- Job: closes the left side of a robot platform's hull and carries three wheel drives and one payload rail.
- Datum: hull centre, x rearward, z up. Distances from the centreline are sideways.
- Floor and roof: 225 mm apart, at z ±112.5. End plates: 761 mm apart. The wall's outer face meets floor and roof 133.5 mm from the centreline. The end plates are cut to follow the wall's section, so that any fold in it is closed at both ends.
- Upright plates of three drive brackets at x -274, 43.5 and 361, each bringing up to 170 N m about x.
- Rail supports at x -123.5, 108.5 and 340.5, on a flat face from z 77 up; 1,660 N each.
- M16 cable glands at x -302.5, 22.5 and 242.5, z 83.5.
- A contactor inside, on two M6 screws at x 207.5 and 279.5, z -6.
- Drive units outside come within 166 mm of the centreline between z -50 and 56, and within 150 mm above and below that.
- Rain and spray. 12 a year.

The wall must stay stiff over 761 mm while three brackets twist it. A flat 5 mm plate has a second moment of only 2,300 mm⁴ lengthways. I fold a rib 16 mm outward along the whole wall, which raises that to about 67,000 mm⁴ without a welded stiffener.

The rib is 79 mm wide between bend lines, with 45° flanks. Its face lies 149.5 mm from the centreline, 16.5 mm clear of the drive units. The flat strip above it takes the rail supports and glands. The contactor sits on the rib's inside face, 16 mm further out than on a flat wall.

Material is 5052-H32, which bends and welds well. The blank is laser-cut with every hole in it, then bent four times at 6.5 mm inside radius. The gland holes are 16.5 mm and the contactor holes 6.6 mm.

CAD program (CadQuery, mm):

```python
"""Left wall."""

import math
import cadquery as cq

LEFT = -1
PLATE, PLATE_R = 5, 6.5
HULL_FRONT, HULL_REAR = -378, 393
HULL_BOTTOM, HULL_TOP = 173, 408
HULL_Y = 133.5  # outer face of a side wall
RIB_OUT, RIB_FLAT = 16, 79  # the rib has flanks at 45 degrees
HULL_X, HULL_Z = (HULL_FRONT + HULL_REAR) / 2, (HULL_BOTTOM + HULL_TOP) / 2
HULL_INSIDE = HULL_REAR - HULL_FRONT - 2 * PLATE
RIB_Y, WALL_MID = HULL_Y + RIB_OUT, HULL_Y - PLATE / 2
GLAND_XS, GLAND_Z, GLAND_HOLE = (-295, 30, 250), 374, 16.5
CONTACTOR_X = 251
CONTACTOR_Z = 284.5
CONTACTOR_PITCH = 72
M6_CLEAR = 6.6

side = LEFT
end = (HULL_TOP - HULL_BOTTOM) / 2 - PLATE


def wall_line(out):
    """One face of the wall as (y, z) from the hull's centre, lying out from the middle of the plate."""
    y, shift = WALL_MID + out, out * math.tan(math.radians(22.5))
    upper = [(y + RIB_OUT, RIB_FLAT / 2 + shift), (y, RIB_FLAT / 2 + RIB_OUT + shift), (y, end)]
    return [(side * y, -z) for y, z in upper[::-1]] + [(side * y, z) for y, z in upper]


def bends_at(*ys):
    """Picks the edges of the bends at these distances from the hull's middle, not those at the wall's ends."""
    return lambda edge: abs(edge.Center().z) < end - 1 and any(abs(edge.Center().y - side * y) < 0.01 for y in ys)


holes = [(CONTACTOR_X + i * CONTACTOR_PITCH / 2, CONTACTOR_Z, M6_CLEAR) for i in (-1, 1)]

wall = (
    cq.Workplane("YZ")
    .polyline(wall_line(PLATE / 2) + wall_line(-PLATE / 2)[::-1])
    .close()
    .extrude(HULL_INSIDE / 2, both=True)
)
# inside and outside of the bends
wall = wall.edges("|X").filter(bends_at(RIB_Y - PLATE, HULL_Y)).fillet(PLATE_R)
wall = wall.edges("|X").filter(bends_at(RIB_Y, HULL_Y - PLATE)).fillet(PLATE_R + PLATE)

for x, z, d in [(x, GLAND_Z, GLAND_HOLE) for x in GLAND_XS] + holes:
    wall = wall.cut(
        cq.Workplane("XZ").center(x - HULL_X, z - HULL_Z).circle(d / 2).extrude(2 * RIB_Y, both=True)
    )

result = wall
```
